This slider takes 15 kg and 145 N m of roll along an actuator's beam on balls; 1,500 a year. In millimetres from base, centre plane and its own middle, it holds hardened tracks 8 high, 3.5 thick, 11.5 up, faces at ±20.1; return sleeves 5 across at ±12.5, 11.5 up; a nut 24 across, 36 long, 23 up, and opposite it 6 thick oil felts, both with M3 at ±16; and end caps on 3 mm dowels with M2 at ±14.4, 7 and 16 up. It runs in a channel ±21.2 wide, 4 to 31 up, lower corners cut by 2.8, with a mouth ±16.3 wide to 36.5, under a strip 45.3 up midway and 40.7 at ±35; the tool sits 48.5 up on M4 at ±26.75, ±26 with 3 mm dowels between, M2 screws hold a cover at ±26.75, ±13 and strip guides at ±11.5, ±29, and grease enters from one side by an M4 nipple, 40.2 up and 6.5 from the middle toward the nut's flange, in line with the ports in nut and sleeves.

The section is the same from end to end, so I extrude it in 6061-T6 and mill the seats and pads. A 39.6 mm block runs in the channel, a 31 mm waist passes the mouth, and wings above it carry the tool. At 70 mm long it holds all six pads.

The track seats are milled 7.97 mm high, for a 0.03 mm press. The nut's bore is 24.2 mm, so the nut can find the screw's line before it is tightened.

The tool rests on six pads of 7.5 × 13 mm; the ridges between them lie 3 mm lower, so only the pads need to be true. The deck steps down from 43 to 41.5 and 39.6 mm, following the strip.

Grease enters by a drilled way to a groove round the nut, 32 mm across. The groove also cuts into both sleeve bores, so one nipple feeds the nut and both rows of balls.

The model, in CadQuery:

```python
"""Slider."""

import math
import cadquery as cq

PITCH = {2: 0.4, 2.5: 0.45, 3: 0.5, 4: 0.7}  # ISO metric coarse
LEAD_IN = 0.4
AXIS_Z = 23
END_THREAD = 8
DOWEL_D = 3
ROW_X = 20.5
ROW_Z = 11.5
TURN_R = 4
RACE_GAP = 0.4
RACE_T, RACE_H = 3.5, 8
RACE_PRESS = 0.03  # each raceway is ground first, then pressed home in a milled square seat, not ground in a dovetail
SLEEVE_BORE = 5.05
TURN_X, RETURN_X = ROW_X - TURN_R, ROW_X - 2 * TURN_R
CAP_T = 6.6
SEAL_T = 2
SEAL_SQUEEZE = 0.4
CAP_SCREWS, CAP_THREAD = [(-2.1, -4.5), (-2.1, 4.5)], 8.5  # from the middle of the turn
CAP_DOWEL_L = 10
CAP_DOWEL_SEAT = 3.01
SEAL_PLATE_Z = CAP_T + SEAL_T - SEAL_SQUEEZE
CAP_DOWEL_DEPTH = CAP_DOWEL_L - SEAL_PLATE_Z
SLIDER_L = 70
TABLE_Z = 48.5
PAD_X, PAD_W, PAD_L, PAD_PITCH = 26.75, 7.5, 13, 26
PAD_THREAD, PAD_DOWEL_DEPTH, COVER_THREAD, NIPPLE_THREAD = 8, 4.5, 5, 6
BLOCK_W, BLOCK_Z, BLOCK_TOP, WAIST_W, WING_Z, RIDGE_Z = 39.6, 4.8, 30, 31, 37.2, 45.5
DECK_Z, DECK_STEPS, DECK_R = 43, [(15, 41.5), (26, 39.6)], 5.5  # the floor under the strip
CORE_D = 20
OIL_PAD_T = 6
NUT_SEAT_D, NUT_SEAT_DEPTH = 24.2, 37  # the nut finds the screw's line in it before its flange is tightened
GREASE_Y, GREASE_Z, GREASE_DEPTH = 6.5, 40.2, 25.5
GALLERY_D, GALLERY_W, BAY_D, BAY_X, BAY_Z = 32, 2.5, 22, -3, 29  # the grease ring round the nut, and its bay up to the grease way
NIPPLE_SEAT_D, NIPPLE_SINK = 8, 1
RAMP_THREAD = 5
NUT_EAR_X = 16


def pairs(*points):
    """Each point and its mirror image in x."""
    return [(side * x, v) for x, v in points for side in (1, -1)]


LOAD_HOLES = pairs((PAD_X, -PAD_PITCH), (PAD_X, PAD_PITCH))
LOAD_DOWELS = pairs((PAD_X, 0))
COVER_SCREWS = pairs((PAD_X, -PAD_PITCH / 2), (PAD_X, PAD_PITCH / 2))
NUT_SCREWS = pairs((NUT_EAR_X, AXIS_Z))
RAMP_SCREWS = pairs((11.5, 29))
RAMP_HOLES = [(x, end * y) for end in (-1, 1) for x, y in RAMP_SCREWS]
TURN_SCREWS = pairs(*[(TURN_X + u, ROW_Z + v) for u, v in CAP_SCREWS])
RETURNS = pairs((RETURN_X, ROW_Z))


def facing_up(z):
    """A level plane at z; its sketches are in (x, y)."""
    return cq.Plane((0, 0, z), (1, 0, 0), (0, 0, 1))


def facing_end(y):
    """A section plane at y that looks toward -y, the felts' end; its sketches are in (x, z)."""
    return cq.Plane((0, y, 0), (1, 0, 0), (0, -1, 0))


def facing_motor(y):
    """A section plane at y that looks toward +y, the end with the nut's flange; its sketches are in (-x, z)."""
    return cq.Plane((0, y, 0), (-1, 0, 0), (0, 1, 0))


def symmetric(half):
    """The corners of the +x half, from the bottom up, completed by their mirror image."""
    return half + [(-c[0], *c[1:]) for c in reversed(half)]


def turned(profile):
    """A solid of revolution about z from (diameter, z) points."""
    points = [(d / 2, z) for d, z in profile]
    return cq.Workplane("XZ").polyline(points).close().revolve(360, (0, 0, 0), (0, 1, 0)).val()


def placed(tool, plane, points):
    """A copy of the tool at each point of a plane."""
    return cq.Workplane(plane).pushPoints(points).eachpoint(lambda loc: tool.moved(loc), True)


def point_of(d):
    """The length of a 118 degree drill's point."""
    return d / 2 / math.tan(math.radians(59))


def drilled(d, depth):
    return turned([(0, 0), (0, -depth - point_of(d)), (d, -depth), (d, 0)])


def pilot_depth(size, depth):
    return depth + 1.5 * PITCH[size] + 0.05


def tapped(size, depth):
    """A blind thread with its tapping hole."""
    core, floor = size - PITCH[size], -pilot_depth(size, depth)
    return turned([(0, 0), (0, floor - point_of(core)), (core, floor), (core, -depth), (size, -depth), (size, 0)])


def reamed(d, depth):
    """A blind dowel hole, reamed from 0.2 under the dowel."""
    core, floor = DOWEL_D - 0.2, -depth - 0.5
    return turned([(0, 0), (0, floor - point_of(core)), (core, floor), (core, -depth), (d, -depth), (d, -0.3), (d + 0.6, 0)])


def bored(d, depth, lead_in=LEAD_IN):
    """A flat-bottomed seat with a lead-in."""
    return turned([(0, 0), (0, -depth), (d, -depth), (d, -lead_in), (d + 2 * lead_in, 0)])


half, side = SLIDER_L / 2, PAD_X + PAD_W / 2
inner = PAD_X - PAD_W / 2

# The extruded profile, from corners (x, z) or (x, z, radius)
corners = symmetric([(BLOCK_W / 2 - 1.4, BLOCK_Z), (BLOCK_W / 2, BLOCK_Z + 1.4), (BLOCK_W / 2, BLOCK_TOP, 1.5),
                     (WAIST_W / 2, BLOCK_TOP, 1), (WAIST_W / 2, WING_Z, 1), (side, WING_Z, 0.5),
                     (side, RIDGE_Z), (inner, RIDGE_Z), (inner, DECK_Z)])
slider = cq.Workplane(facing_end(half)).polyline([c[:2] for c in corners]).close().extrude(SLIDER_L)
for x, z, radius in (c for c in corners if len(c) == 3):
    slider = slider.edges(cq.selectors.NearestToPointSelector((x, 0, z))).fillet(radius)
slider = slider.cut(cq.Workplane(facing_end(half)).center(0, AXIS_Z).circle(CORE_D / 2).extrude(SLIDER_L))

# The raceways' seats, open to the sides
slider = slider.cut(
    cq.Workplane(facing_end(half))
    .pushPoints(pairs((ROW_X, ROW_Z)))
    .rect(2 * (RACE_GAP + RACE_T), RACE_H - RACE_PRESS)
    .extrude(SLIDER_L)
)

# The pads stand on the ridges, and the deck comes down in steps under the strip
slider = slider.union(
    cq.Workplane(facing_up(RIDGE_Z))
    .pushPoints(LOAD_HOLES + LOAD_DOWELS)
    .rect(PAD_W, PAD_L)
    .extrude(TABLE_Z - RIDGE_Z)
)
for y, z in DECK_STEPS:
    slider = slider.cut(
        cq.Workplane(facing_up(z))
        .pushPoints([(0, y + half), (0, -y - half)])
        .rect(2 * inner, SLIDER_L)
        .extrude(DECK_Z - z)
        .edges("|Z")
        .fillet(DECK_R)
    )

slider = (
    slider
    .cut(placed(tapped(4, PAD_THREAD), facing_up(TABLE_Z), LOAD_HOLES))
    .cut(placed(reamed(DOWEL_D, PAD_DOWEL_DEPTH), facing_up(TABLE_Z), LOAD_DOWELS))
    .cut(placed(tapped(2, COVER_THREAD), facing_up(RIDGE_Z), COVER_SCREWS))
    .cut(placed(tapped(2, RAMP_THREAD), facing_up(DECK_STEPS[-1][1]), RAMP_HOLES))
)

for face, seat in ((facing_motor(half), NUT_SEAT_DEPTH), (facing_end(-half), OIL_PAD_T)):
    slider = (
        slider
        .cut(placed(bored(NUT_SEAT_D, seat), face, [(0, AXIS_Z)]))
        .cut(placed(tapped(3, END_THREAD), face, NUT_SCREWS))
        .cut(placed(tapped(2, CAP_THREAD), face, TURN_SCREWS))
        .cut(placed(bored(CAP_DOWEL_SEAT, CAP_DOWEL_DEPTH, 0.2), face, TURN_SCREWS))
    )
slider = slider.cut(
    cq.Workplane(facing_end(half)).pushPoints(RETURNS).circle(SLEEVE_BORE / 2).extrude(SLIDER_L)
)

# Grease comes in from the -x side and runs round the nut, to the nut's port and into both return sleeves
nipple = cq.Plane((-side, GREASE_Y, GREASE_Z), (0, 0, 1), (-1, 0, 0))
slider = (
    slider
    .cut(cq.Workplane(nipple).circle(NIPPLE_SEAT_D / 2).extrude(-NIPPLE_SINK))
    .cut(placed(tapped(4, NIPPLE_SINK + NIPPLE_THREAD), nipple, [(0, 0)]))
    .cut(placed(drilled(4 - PITCH[4], GREASE_DEPTH), nipple, [(0, 0)]))
)
for x, z, d in ((0, AXIS_Z, GALLERY_D), (BAY_X, BAY_Z, BAY_D)):
    slider = slider.cut(
        cq.Workplane(facing_end(GREASE_Y + GALLERY_W / 2)).center(x, z).circle(d / 2).extrude(GALLERY_W)
    )

result = slider
```
